- Guides the piston rod of a prosthetic knee's damper and closes the top of its pressure tube.
- Datum: the tube's upper end face; heights upward, one axis.
- Rod: 13.95 mm diameter, hard chromed, 39 mm of stroke, up to 0.2 m/s.
- Tube: 25 mm bore, 28 mm outside.
- Cap above: 32 mm bore, with a shoulder at 4.5 mm that clamps the guide on the tube. A lip seal, 22 mm outside, sits directly on top and may see only the reservoir's pressure, under 2 bar.
- Reservoir: the ring-shaped space outside the tube.
- The piston's neck, 17 mm across, rises to 3 mm below the datum at the worst.
- Oil under the guide reaches about 30 bar as the knee straightens, lifting it with 1.0 kN.
- Oil-wetted; 300 a year.

Chromed steel runs well on phosphor bronze in oil, and a plain turned piece then needs no separate bush. The bore is 14 mm, which gives the rod 0.05 mm of play over a length of 7 mm, with a small countersink at the top.

A 24.96 mm spigot goes 2.5 mm into the tube and keeps 0.5 mm clear of the piston's neck. The flange, 31.96 mm across and 4.5 thick, is clamped between tube and cap, so the 1.0 kN goes straight into the cap.

Some oil always creeps up along the rod and would load the seal with 30 bar. I mill a groove 1.5 mm wide and 0.6 deep in the top face, from the bore out to the edge, and drill a 1 mm hole down from it at 14.7 mm radius. That hole comes out just outside the tube, in the reservoir, so the seal sees only its low pressure.

CAD program (build123d, mm):

```python
"""Rod guide. The datum, the tube's upper end face, lies at z = 87; z points up."""

from build123d import *

LEAD = 0.5  # lead-in chamfers
BORE = 25
LINING_Z = (9.5, 87)
SPIGOT_PLAY = 0.04
GUIDE_D, GUIDE_Z, DRAIN_D, DRAIN_R, DRAIN_WAY = 32, (84.5, 91.5), 1, 14.7, (1.5, 0.6)
ROD_D = 14
SIDE = Plane.XZ  # plane of the half section: radius along X, height along Z


def half_section(points):
    """A turned part's half section through (radius, z); a third number is the radius of an arc that ends there, + anticlockwise."""
    with BuildSketch(SIDE) as sketch:
        with BuildLine():
            for a, b in zip(points, points[1:] + points[:1]):
                RadiusArc(a[:2], b[:2], -b[2]) if len(b) > 2 else Line(a[:2], b[:2])
        make_face()
    return sketch.sketch


LINING_SEAT_R = (BORE - SPIGOT_PLAY) / 2
GUIDE_R = (GUIDE_D - SPIGOT_PLAY) / 2
GUIDE_SKIN = [(LINING_SEAT_R - 0.3, GUIDE_Z[0]), (LINING_SEAT_R, GUIDE_Z[0] + 0.3), (LINING_SEAT_R, LINING_Z[1]), (GUIDE_R, LINING_Z[1]), (GUIDE_R, GUIDE_Z[1] - LEAD), (GUIDE_R - LEAD, GUIDE_Z[1])]

with BuildPart() as guide:
    revolve(half_section([(0, GUIDE_Z[0]), *GUIDE_SKIN, (0, GUIDE_Z[1])]), Axis.Z)
    with Locations((0, 0, GUIDE_Z[1])):
        CounterSinkHole(ROD_D / 2, ROD_D / 2 + LEAD, counter_sink_angle=90)
        Box(GUIDE_D, DRAIN_WAY[0], DRAIN_WAY[1], align=(Align.MIN, Align.CENTER, Align.MAX), mode=Mode.SUBTRACT)  # drains the seal to the reservoir
        with Locations((DRAIN_R, 0)):
            Hole(DRAIN_D / 2)

result = guide.part
```
